Ten magnets sit round the rotor of a servo motor. We need the sheet that carries them and returns their flux.
- Shaft seat: 17.04 js5, with a keyway 4 mm wide whose floor is 7.6 mm from the axis. The pack is pressed on and must stay tight at 115 °C.
- Magnets: flat base, 8.6 mm wide, long edges rounded 0.4 mm, 2.5 mm thick at the crown, bonded at equal spacing. Their crowns lie on a 34.8 mm circle.
- The core is 34 mm long and made of 68 sheets, bonded into one pack before pressing. The sheets must line up while they are stacked.
- Peak torque 3.81 N m; rated speed 3,000 rpm.
- Yearly need: 3.4 million sheets.

Flat-based magnets want flat seats, so the sheet has ten flats 14.9 mm from the axis. Low ridges, 32.2 mm across the rotor, stand between them and space the magnets without a fixture. Each seat is 8.7 mm wide, which leaves 0.05 mm for adhesive on either side.

At this volume the sheet is stamped in a progressive die from 0.5 mm M400-50A coated with bonding varnish.

The bore is held between 16.970 and 17.025 mm. Against the smallest seat, 17.036 mm, the largest bore is still 0.011 mm tight. A tab 3.8 mm wide reaches into the shaft's keyway and clears its floor by 0.1 mm, so it fixes the angle. Run straight into the bore, 0.2 mm radii at its root spread 0.25 mm along it, but the keyway leaves only 0.1 mm on either side; they foul the keyway's edges by 0.06 mm and upset the press fit. So the bore has a relief on each side of the tab, 0.5 mm wide and at least 0.3 mm deep, with the root radii at the bottom of it. Even when the tab lies against one wall of the keyway, both edges stay within the reliefs. Five 2 mm holes on a 23.4 mm circle line up the sheets for stacking.

CAD program (OpenSCAD, mm):

```openscad
// Rotor lamination.

$fn = 192;

SHEET_T = 0.5;
POLES = 10;
ROTOR_BORE = 17;
TAB_W = 3.8;
TAB_TIP = 7.7;
TAB_R = 0.2;
TAB_RELIEF_W = 0.5;  // keeps the root radii off the keyway's edges
TAB_RELIEF_FLOOR = 8.6;  // measured from the axis
ROTOR_D = 34.8;  // over the magnets
MAGNET_W = 8.6;
MAGNET_T = 2.5;
RIDGE_D = 32.2;  // over the ridges that space the magnets
GLUE = 0.05;
STACKING_HOLES = 5;
STACKING_CIRCLE = 23.4;
STACKING_D = 2;
MAGNET_SEAT = ROTOR_D / 2 - MAGNET_T;

module rounded_rectangle(w, h, r) {
    offset(r = r)
        square([w - 2 * r, h - 2 * r], center = true);
}

module rotor_sheet() {
    difference() {
        union() {
            difference() {
                circle(d = RIDGE_D);
                for (i = [0 : POLES - 1])
                    rotate(i * 360 / POLES)
                        translate([MAGNET_SEAT + MAGNET_T, 0])
                            rounded_rectangle(2 * MAGNET_T, MAGNET_W + 2 * GLUE, 0.25);
                circle(d = ROTOR_BORE);
            }
            translate([-TAB_TIP - 1, 0])
                rounded_rectangle(2, TAB_W, TAB_R);
        }
        // a relief on each side of the tab
        for (side = [-1, 1])
            translate([-TAB_RELIEF_FLOOR + 0.5, side * (TAB_W + TAB_RELIEF_W) / 2])
                rounded_rectangle(1, TAB_RELIEF_W, TAB_R);
        for (i = [0 : STACKING_HOLES - 1])
            rotate(i * 360 / STACKING_HOLES)
                translate([STACKING_CIRCLE / 2, 0])
                    circle(d = STACKING_D);
    }
}

linear_extrude(height = SHEET_T)
    rotor_sheet();
```
